- Job: joins two legs of a furnace's main frame at floor level; on two sides of the frame it also bears a lift leg.
- Datum: the floor, and the middle of the beam's length.
- Legs: 180 mm square, welded to both ends; their facing sides are 3,300 mm apart.
- The beam lies on the slab along its whole length.
- Lift leg: its seat, 160 mm wide and 1,080 mm long, is welded centrally on top. It presses down with up to 95 kN, through two columns 170 mm across at 370 mm either side of the middle.
- On another side, rail beams cross over with their underside 115 mm above the floor.
- Dry hall, some water drips.
- 12 a year, all alike.

The slab carries this beam, so it needs no bending strength. It has to tie the legs and pass a column's load straight down.

I use S235 box section, 180 x 100 x 8 mm, sawn square to 3,300 mm. The 180 mm width matches the legs, so the sides line up for welding, and it leaves 10 mm beside the lift's seat on either side. The 100 mm height passes under the rail beams with 15 mm to spare.

Each column brings 47.5 kN. Spread over its 170 mm length and two 8 mm side walls, that is 47,500 / (2 x 8 x 170) = 17 MPa. The seat doesn't stand over those walls, though: it rests on the flat of the top, which ends 12 mm inside the middle of each wall, and so it bends the corners too. Without the help of the seat's welds that adds 47,500 / 2 x 12 / (170 x 8² / 6) = 157 MPa. Together it is 175 MPa at worst, below the 235 MPa at which S235 yields. There are no holes: everything else is welded or glued on, so one saw setting makes all the beams.

The part in build123d (millimetres):

```python
"""Floor beam, drawn from one end: its length runs along z, its width along x, and y points up. The floor lies at y = -50, the middle of the length at z = 1650."""

from math import cos, radians, sin
from build123d import *

FRAME_AT = 1740  # legs, beams and lift screws from the axis
LEG = (180, 180, 8)
FLOOR_BEAM = (180, 100, 8)
FRAME_IN = FRAME_AT - LEG[0] / 2
LOW = (Align.CENTER, Align.CENTER, Align.MIN)


def lifted(z):
    return Pos(0, 0, z)


def cross_holes(d, length, *places):
    """Holes along each place's own z, half the length each way."""
    with Locations(*places):
        Cylinder(d / 2, length, mode=Mode.SUBTRACT)


def rod(d, place, z0, z1, mode=Mode.ADD):
    with Locations(place * lifted(min(z0, z1))):
        Cylinder(d / 2, abs(z1 - z0), align=LOW, mode=mode)


def mitres(length, start, end):
    for z, angle, keep in ((0, start, Keep.TOP), (length, end, Keep.BOTTOM)):
        split(bisect_by=Plane((0, 0, z), z_dir=(-sin(radians(angle)), 0, cos(radians(angle)))), keep=keep)


section = FLOOR_BEAM
length = 2 * FRAME_IN
start = 0
end = 0
hole = 0
holes = ()
access = 0

w, h, wall = section
with BuildPart() as piece:
    with BuildSketch(Plane.XY.offset(-w)):
        RectangleRounded(w, h, 2 * wall)
        RectangleRounded(w - 2 * wall, h - 2 * wall, wall, mode=Mode.SUBTRACT)
    extrude(amount=length + 2 * w)
    mitres(length, start, end)
    if holes:
        cross_holes(hole, 2 * max(w, h), *holes)
    for place in holes if access else ():
        rod(access, place, -max(w, h), 0, Mode.SUBTRACT)

result = piece.part
```
